This is the body of a small enclosed motor. It holds the stator, joins the two end shields and sheds about 110 W into a forward air stream in a 40 °C room. 20,000 a year are needed. Distances run from its front end, along the shaft axis.

- Stator core: 90.1 ±0.011 mm across, from 30 to 80 mm, entered from the front. It must stay gripped against 2.4 N m up to 120 °C. Its end turns are 82 mm across and reach 18 mm past each end.
- End shields: joint faces at 0 and 110 mm, spigots 92.96 mm across and 4 long, four M4 screws each at the top, bottom and both sides of a 106 mm circle, reaching 7 mm in.
- Terminal box: flat seat 66.3 mm above the axis, 70 long by 72 wide, from the front end. Four M4 screws on a 57 mm square. Nine leads pass up through it.
- Cowl: 120 mm inside; its front edge must stop at 102.5 mm.
- Rating plate: two 2.5 mm rivets, 53 mm apart.
- Bolt-on feet, when fitted: seats at 34 and 75.5 mm on each of the four corners, 37 mm to the side of the axis.

Tube, fins, screw lugs and box seat in one piece, 20,000 times a year, call for pressure die casting. A380 fills thin fins and carries heat well.

The die has two end cores and four slides. Each side's fins therefore stand parallel to its slide, in two groups 10 mm apart from fin to fin, 1.8 mm thick at the tip, with 2.5° of draft. Two fins carry noses that stop the cowl. The corner pads are notched.

The stator bore is machined to 90 mm, -0.024/-0.059 (P7), so the core is 0.113 to 0.170 mm tight. At 120 °C the aluminium outgrows the steel by about 90 × 100 × 0.00001 = 0.09 mm. In a bore of +0/-0.035 the loosest core would be only 0.089 mm tight and could turn in the hot housing. With P7 it keeps 0.02 mm hot, which gives about 1 MPa, or 60 N m at a friction of 0.1. Cold, the wall carries at most 71,000 × 0.17 / 90 = 134 MPa, under A380's 160. The grip is still to be tested hot. The wall over the core is 4 mm. The bore ends in a shoulder about 1 mm high at 80 mm, which locates the core. Behind it the bore stays as cast, with about 3 mm round the end turns.

Recesses, end faces, box seat and threads are machined. A window under the pedestal lets the leads through.

The model, in CadQuery:

```python
"""Housing. z runs from its front end along the shaft, and y is up.

HOUSING_X, STACK_X and COWL_X are counted from the motor's mounting face, 25 mm ahead of the front end.
"""

import cadquery as cq
from math import acos, cos, degrees, radians, sin, sqrt, tan

STOCK = 0.5  # on faces that are machined
M4 = 4
SCREW_R = 53
SCREW_TAP = 8.2
SPIGOT_D = 93
SPIGOT_L = 4
RECESS_CHAMFER = 0.5
HOUSING_X, HOUSING_L, TUBE_R = 25, 110, 49
CORE_R, CORE_WAIST, CORE_DRAFTS = 43.9, 75, (1.1, 1.6)  # the bore as cast, where its two cores meet
FIN_R, FIN_ROWS, FIN_TIP, FIN_DRAFT, FIN_END = 58.5, (15, 25, 35), 1.8, 2.5, 104.5
LUG_R, LUG_W, LUG_L, CHANNEL_W, NIB_Z, COWL_STOP = 58, 13, 11, 9, 19, 5
FOOT_Z, FOOT_PITCH, FOOT_Y, WEB_PITCH, PAD_W, PAD_FACE = 34, 41.5, 45.5, 12.5, 17, 37  # seats for bolt-on feet
PEDESTAL_W, PEDESTAL_L, PEDESTAL_H = 73, 70, 66.3
PEDESTAL_ROOM, PEDESTAL_BOSS = (64, 66), 6.4
KNOCKOUT_D, KNOCKOUT_PITCH, KNOCKOUT_Y = 24, 30, 54
WINDOW_Z, WINDOW_L, WINDOW_W = 20.5, 15, 36  # for the leads
PLATE_R = 58.6
PLATE_TILT = 15
RIVET_D = 2.5
RIVET_L = 5
RIVET_PITCH = 53
SHIELD_IN_R = 44.5
STACK_X = 55
STACK_L = 50
STATOR_D = 90
STATOR_SEAT_UNDER = 0.0415  # to the middle of P7, so that the hot housing still grips the core
STATOR_STOP = STACK_X + STACK_L - HOUSING_X  # a shoulder in the housing's bore
COWL_X = 127.5
COWL_D = 122
BOX_SCREW_PITCH = 57
BOX_SCREW_TAP = 9.2
FOOT_SEATS = (FOOT_Z, FOOT_Z + FOOT_PITCH)
PLATE_OUT = cq.Vector(-cos(radians(PLATE_TILT)), sin(radians(PLATE_TILT)), 0)
PLATE_PLANE = cq.Plane(PLATE_OUT * PLATE_R + cq.Vector(0, 0, HOUSING_L / 2), (0, 0, 1), PLATE_OUT)


def slope(angle):
    return tan(radians(angle))


def turned(*outline):
    """The body that an outline of (radius, z) sweeps about z."""
    return cq.Workplane("XZ").polyline(outline).close().revolve(360, (0, 0, 0), (0, 1, 0))


def rounded_rect(section, width, height, corner):
    return section.rect(width - 2 * corner, height - 2 * corner).offset2D(corner)


def drafted(section, length, draft):
    """The body that the outlines on a workplane grow into along its normal, narrower towards the far end."""
    along = cq.Location(section.plane.zDir * length)
    inset = -abs(length) * slope(draft)
    return cq.Workplane().newObject(
        [
            cq.Solid.makeLoft([wire, wire.offset2D(inset, "intersection")[0].moved(along)])
            for wire in section.vals()
        ]
    )


def pins(points, d, length, draft):
    """Drafted bosses that stand on a workplane, or core pins that go down from it (length < 0), d across at the foot."""
    height = abs(length)
    cone = cq.Solid.makeCone(
        d / 2, d / 2 - height * slope(draft), height, cq.Vector(0, 0, 0), cq.Vector(0, 0, length / height)
    )
    return points.eachpoint(lambda loc: cone.moved(loc), True).combine()


def pilot_holes(points):
    """The cored starts of M4 threads."""
    return pins(points, 3.2, -8, 3.4)


def facing(side, distance):
    """The workplane that looks to the top (0) or to a side of the housing: x along the shaft, y across it."""
    out = cq.Vector(-sin(radians(side)), cos(radians(side)), 0)
    return cq.Workplane(cq.Plane(out * distance, (0, 0, 1), out))


HOUSING_ENDS = (
    cq.Plane((0, 0, 0), (1, 0, 0), (0, 0, -1)),
    cq.Plane((0, 0, HOUSING_L), (1, 0, 0), (0, 0, 1)),
)
PEDESTAL_TOP = cq.Plane((0, PEDESTAL_H, PEDESTAL_L / 2), (0, 0, 1), (0, 1, 0))


def fin_tip(row):
    return sqrt(FIN_R**2 - row**2)


def finned_tube():
    floor = (0, 0, -STOCK)
    fins = cq.Workplane("XY", origin=floor)
    for row in FIN_ROWS:
        tip, root = fin_tip(row), max(sqrt(TUBE_R**2 - row**2) - 2.5, row - 1)
        half = FIN_TIP / 2 + (tip - root) * slope(FIN_DRAFT)
        for s in (1, -1):
            fins = fins.polyline(
                [
                    (root, s * (row - half)),
                    (tip, s * (row - FIN_TIP / 2)),
                    (tip, s * (row + FIN_TIP / 2)),
                    (root, s * (row + half)),
                ]
            ).close()
    fins = fins.extrude(HOUSING_L)

    tube = cq.Workplane("XY", origin=floor).circle(TUBE_R).extrude(HOUSING_L)
    for side in (0, 90, 180, 270):
        tube = tube.union(fins.rotate((0, 0, 0), (0, 0, 1), side))
    tube = (
        tube.edges("|Z")
        .filter(lambda e: min(abs(e.Center().x), abs(e.Center().y)) > 1)
        .fillet(0.8)
    )
    tube = tube.intersect(
        turned((0, -STOCK), (TUBE_R + 1.5, -STOCK), (FIN_R + 1, 1.5), (FIN_R + 1, FIN_END), (TUBE_R - 3, FIN_END + 2), (0, FIN_END + 2))
    )
    tube = tube.union(
        turned((0, FIN_END - 1), (TUBE_R - 1, FIN_END - 1), (TUBE_R + 0.3, FIN_END), (TUBE_R + 0.3, HOUSING_L + STOCK), (0, HOUSING_L + STOCK))
    )

    foot = (LUG_W + 1) / 2
    top = foot - (LUG_R - SHIELD_IN_R) * slope(2)
    lug = (
        cq.Workplane("XY", origin=floor)
        .polyline([(SHIELD_IN_R, -foot), (LUG_R, -top), (LUG_R, top), (SHIELD_IN_R, foot)])
        .close()
        .extrude(HOUSING_L + 2 * STOCK)
        .edges("|Z")
        .fillet(0.6)
    )
    for side in (0, 90, 180, 270):
        tube = tube.union(lug.rotate((0, 0, 0), (0, 0, 1), side))

    depth = LUG_R - TUBE_R - 0.5
    growth = 2 * depth * slope(3.4)
    for side in (0, 90, 180, 270):  # a channel with two pairs of nibs between the screw lugs
        nibs = (
            facing(side, LUG_R - depth)
            .center(HOUSING_L / 2, 0)
            .rarray(HOUSING_L - 2 * NIB_Z, CHANNEL_W, 2, 2)
            .rect(2.4 + growth, 3 + growth)
            .extrude(depth, taper=3.4)
        )
        channel = (
            facing(side, LUG_R)
            .center(HOUSING_L / 2, 0)
            .rect(HOUSING_L - 2 * LUG_L, CHANNEL_W)
            .extrude(-depth, taper=3.4)
            .cut(nibs)
        )
        tube = tube.cut(channel)

    root = fin_tip(FIN_ROWS[1]) - 1.5
    for side in (0, 180):  # noses on two opposite fins stop the cowl at its screw holes
        nose = facing(side, root).center(COWL_X - HOUSING_X - COWL_STOP / 2, FIN_ROWS[1])
        nose = rounded_rect(nose, COWL_STOP, FIN_TIP, 0.6)
        tube = tube.union(drafted(nose, sqrt((COWL_D / 2) ** 2 - FIN_ROWS[1] ** 2) - root, FIN_DRAFT))
    return tube


def foot_seats():
    """Pads and nut pockets at the four corners of the fins, and the notches in them."""
    inner, outer = FIN_ROWS[1:]
    webs = (
        facing(90, outer - 1.5)
        .pushPoints([(z + s * WEB_PITCH / 2, (inner + outer) / 2) for z in FOOT_SEATS for s in (-1, 1)])
        .rect(4.2, outer - inner)
        .extrude(FIN_R - outer, taper=2.5)
    )
    thick = (  # the fin is thicker on both sides of the notch
        facing(90, outer + 0.5)
        .pushPoints([(z, outer) for z in FOOT_SEATS])
        .rect(PAD_W + 3, 4.4)
        .extrude(FIN_R - outer, taper=2.5)
    )
    pad_h = FOOT_Y + 3 - outer
    seats = (
        facing(90, outer)
        .pushPoints([(z, outer + 0.5 + pad_h / 2) for z in FOOT_SEATS])
        .rect(PAD_W, pad_h)
        .extrude(PAD_FACE - outer, taper=8)
    )
    pads = (
        webs.union(thick)
        .intersect(cq.Workplane().circle(FIN_R - 0.7).extrude(HOUSING_L))
        .union(seats)
        .mirror("XZ", union=True)
        .mirror("YZ", union=True)
    )

    notches = (
        facing(90, fin_tip(outer) + 1)
        .pushPoints([(z, outer) for z in FOOT_SEATS])
        .rect(7, 6)
        .extrude(PAD_FACE - fin_tip(outer), taper=3.4)
    )
    mouth, lean, corner = 6.2 / 2, 4, 2.5
    end = mouth - 8 * slope(lean)
    reach = corner * slope(45 - lean / 2)  # from the sharp corner to where its rounding starts
    side_x, side_y = end + reach * sin(radians(lean)), -4 + reach * cos(radians(lean))
    for z in FOOT_SEATS:
        notch = (
            facing(90, PAD_FACE)
            .center(z, FOOT_Y + 1)
            .moveTo(-mouth, 4)
            .lineTo(mouth, 4)
            .lineTo(side_x, side_y)
            .tangentArcPoint((end - reach, -4), relative=False)
            .lineTo(reach - end, -4)
            .tangentArcPoint((-side_x, side_y), relative=False)
            .close()
        )
        notches = notches.union(drafted(notch, -4, 5))
    notches = notches.mirror("XZ", union=True).mirror("YZ", union=True)
    return pads, notches


def pedestal():
    """The seat of the terminal box, with two raised round pads on each side, marked for drilling."""
    foot = rounded_rect(facing(0, FIN_ROWS[-1]).center(PEDESTAL_L / 2 - 1, 0), PEDESTAL_L + 3, PEDESTAL_W, 5)
    block = drafted(foot, PEDESTAL_H + STOCK - FIN_ROWS[-1], 0.9)
    knockouts = (
        facing(90, PAD_FACE + 0.1)
        .center(PEDESTAL_L / 2, KNOCKOUT_Y)
        .rarray(KNOCKOUT_PITCH, 1, 2, 1)
        .circle(KNOCKOUT_D / 2)
        .extrude(-3)
    )
    bridge = (
        facing(90, PAD_FACE + 0.1)
        .center(PEDESTAL_L / 2, KNOCKOUT_Y + 0.1 - KNOCKOUT_D / 3)
        .rect(KNOCKOUT_PITCH, KNOCKOUT_D / 3)
        .extrude(-3)
    )
    marks = pins(
        facing(90, PAD_FACE + 0.1).center(PEDESTAL_L / 2, KNOCKOUT_Y).rarray(KNOCKOUT_PITCH, 1, 2, 1), 4.5, -1.6, 45
    )
    return block.union(knockouts.union(bridge).cut(marks).mirror("YZ", union=True))


def room_core():
    """The drafted core of the room, with a hollow for a screw boss in each corner."""
    top, floor = STOCK, STOCK + FIN_ROWS[-1] - PEDESTAL_H
    inset = (top - floor) * slope(1.8)
    x, y = PEDESTAL_ROOM[0] / 2, PEDESTAL_ROOM[1] / 2
    low_x, low_y = x - inset, y - inset
    screw = BOX_SCREW_PITCH / 2
    boss = PEDESTAL_BOSS / 2
    low_boss = boss + inset
    # where the flat walls end, at the top and at the floor
    x_wall, low_x_wall = x - boss * sqrt(2), screw - sqrt(low_boss**2 - (low_x - screw) ** 2)
    y_wall, low_y_wall = 26.85, low_y - low_boss * sqrt(2)
    start = 360 - degrees(acos((low_x - screw) / low_boss))

    faces, top_rim, floor_rim = [], [], []
    for sx in (-1, 1):
        for sy in (-1, 1):

            def at(px, py, z):
                return cq.Vector(sx * px, sy * py, z)

            def around(radius, angle, z):
                return at(screw + radius * cos(radians(angle)), screw + radius * sin(radians(angle)), z)

            def arc(radius, a, b, z):
                return cq.Edge.makeThreePointArc(
                    around(radius, a, z), around(radius, (a + b) / 2, z), around(radius, b, z)
                )

            upper = [
                cq.Edge.makeLine(at(x, x_wall, top), around(boss, 315, top)),
                arc(boss, 315, 135, top),
                cq.Edge.makeLine(around(boss, 135, top), at(y - boss * sqrt(2), y, top)),
                cq.Edge.makeLine(at(y - boss * sqrt(2), y, top), at(y_wall, y, top)),
            ]
            lower = [
                arc(low_boss, start, 270, floor),
                arc(low_boss, 270, 180, floor),
                arc(low_boss, 180, 135, floor),
                cq.Edge.makeLine(around(low_boss, 135, floor), at(low_y_wall, low_y, floor)),
            ]
            faces += [cq.Face.makeRuledSurface(a, b) for a, b in zip(upper, lower)]
            top_rim += upper
            floor_rim += lower

    for s in (-1, 1):
        for a, b, c, d in (
            ((s * x, -x_wall, top), (s * x, x_wall, top), (s * low_x, low_x_wall, floor), (s * low_x, -low_x_wall, floor)),
            ((-y_wall, s * y, top), (y_wall, s * y, top), (low_y_wall, s * low_y, floor), (-low_y_wall, s * low_y, floor)),
        ):
            a, b, c, d = (cq.Vector(*p) for p in (a, b, c, d))
            faces.append(cq.Face.makeFromWires(cq.Wire.makePolygon([a, b, c, d], close=True)))
            top_rim.append(cq.Edge.makeLine(a, b))
            floor_rim.append(cq.Edge.makeLine(c, d))

    faces += [cq.Face.makeFromWires(cq.Wire.assembleEdges(rim)) for rim in (top_rim, floor_rim)]
    core = cq.Solid.makeSolid(cq.Shell.makeShell(faces))
    return cq.Workplane(obj=core.moved(PEDESTAL_TOP.location))


def pedestal_room():
    """The room in the pedestal, around the bosses for the box's screws and the screw lug."""
    lug = rounded_rect(facing(0, TUBE_R - 1), 2 * LUG_L + 3, LUG_W - 2, 3)
    return (
        room_core()
        .cut(drafted(lug, LUG_R - TUBE_R + 1, 3.4))
        .cut(cq.Workplane().circle(TUBE_R + 0.2).extrude(HOUSING_L))
    )


def housing_casting():
    pads, notches = foot_seats()
    housing = finned_tube().union(pads).cut(notches).union(pedestal())
    for side in (-90, 90):
        housing = housing.cut(pins(facing(side, PAD_FACE + 0.1).center(FOOT_Z, FOOT_Y * side / 90), 5, -2, 8))
    housing = housing.cut(pedestal_room())
    window = rounded_rect(facing(0, TUBE_R + 1).center(WINDOW_Z, 0), WINDOW_L, WINDOW_W, 4)
    housing = housing.cut(drafted(window, -12, 3))
    housing = housing.cut(
        pilot_holes(
            cq.Workplane(PEDESTAL_TOP).workplane(offset=STOCK).rarray(BOX_SCREW_PITCH, BOX_SCREW_PITCH, 2, 2)
        )
    )
    # two bosses on a fin carry the rating plate
    bosses = pins(
        facing(90, SHIELD_IN_R).center(HOUSING_L / 2, FIN_ROWS[0]).rarray(RIVET_PITCH, 1, 2, 1),
        7.8,
        FIN_R - SHIELD_IN_R,
        2,
    ).cut(cq.Workplane(PLATE_PLANE).rect(HOUSING_L, 40).extrude(20))
    return housing.union(bosses).cut(housing_bore())


def housing_bore():
    """What the two end cores leave: the bore, and pilot holes in the screw lugs."""
    front, rear = (
        CORE_R + (length + STOCK) * slope(draft)
        for length, draft in zip((CORE_WAIST, HOUSING_L - CORE_WAIST), CORE_DRAFTS)
    )
    cores = turned((0, -STOCK), (front, -STOCK), (CORE_R, CORE_WAIST), (rear, HOUSING_L + STOCK), (0, HOUSING_L + STOCK))
    for end in HOUSING_ENDS:
        cores = cores.union(
            pilot_holes(cq.Workplane(end).workplane(offset=STOCK).polarArray(SCREW_R, 0, 360, 4))
        )
    return cores


r, depth = SPIGOT_D / 2, SPIGOT_L + 0.5
recess = turned((0, 0), (r + RECESS_CHAMFER, 0), (r, -RECESS_CHAMFER), (r, -depth), (0, -depth))

# the ends and the top of the pedestal are faced
faced = (
    cq.Workplane()
    .box(200, 100 + PEDESTAL_H, HOUSING_L, centered=(True, False, False))
    .translate((0, -100, 0))
)
housing = (
    housing_casting()
    .cut(cq.Workplane().circle((STATOR_D - STATOR_SEAT_UNDER) / 2).extrude(STATOR_STOP))
    .intersect(faced)
)
for end in HOUSING_ENDS:
    housing = housing.cut(recess.val().moved(end.location))
    housing = housing.cut(
        cq.Workplane(end).polarArray(SCREW_R, 0, 360, 4).circle(M4 / 2).extrude(-SCREW_TAP)
    )
housing = housing.cut(
    cq.Workplane(PEDESTAL_TOP)
    .rarray(BOX_SCREW_PITCH, BOX_SCREW_PITCH, 2, 2)
    .circle(M4 / 2)
    .extrude(-BOX_SCREW_TAP)
)
housing = housing.cut(
    cq.Workplane(PLATE_PLANE).rarray(RIVET_PITCH, 1, 2, 1).circle(RIVET_D / 2).extrude(-(RIVET_L + 0.5))
)

result = housing
```
